A tile cutter's base is a folded steel channel, 2 mm thick, lying on the floor with its open side down. We need a stiffener that keeps its section square and takes the snapping force from its top face to the floor: up to 2,400 N above one stiffener.

Inside, the channel is 76 mm wide with corner radii of 2 mm, and the underside of its top is 38 mm above the floor. Two lips, 2 mm thick, run along the floor and leave a 44 mm slot between them. The channel is already folded when the stiffener goes in, and the parts are then welded and coated together. Five go into each cutter, so we need 10,000 a year.

The nearest way in is the 44 mm slot, so the stiffener is a flat plate. It goes in edgewise, parallel to the channel, and is then turned a quarter turn. Its 75.2 mm width leaves 0.8 mm in the 76 mm channel, enough to turn it and still close enough to weld.

The upper part fills the section above the lips, with 2 mm corners to suit the bends. Below it a tongue 43.2 mm wide passes between the lips and stands on the floor. The 2,400 N therefore goes straight down: 2,400/(43.2 × 2) ≈ 28 MPa.

I use 2 mm S355, laser cut and tumbled; it welds readily to the channel. Two 6 mm holes sit 54 mm apart at 20 mm height.

The part in CadQuery (millimetres):

```python
"""Cross plate."""

import cadquery as cq

BASE_W = 80
BASE_H = 40
SHEET = 2
WELD_GAP = 0.8
BASE_LIP = 18
END_HOLE_PITCH, END_HOLE_Z = 54, 20
UPRIGHT = (True, False, False)

plate_h = BASE_H - 2 * SHEET - WELD_GAP / 2

# stands on the floor between the lips
foot = cq.Workplane("XY").box(BASE_W - 2 * BASE_LIP - WELD_GAP, BASE_H / 2, SHEET, centered=UPRIGHT)

plate = (
    cq.Workplane("XY", origin=(0, BASE_H - SHEET - plate_h, 0))
    .box(BASE_W - 2 * SHEET - WELD_GAP, plate_h, SHEET, centered=UPRIGHT)
    .edges("|Z")
    .fillet(SHEET)
    .union(foot)
    .faces(">Z")
    .workplane(origin=(0, END_HOLE_Z, 0))
    .rarray(END_HOLE_PITCH, 1, 2, 1)
    .hole(6)
)

result = plate
```
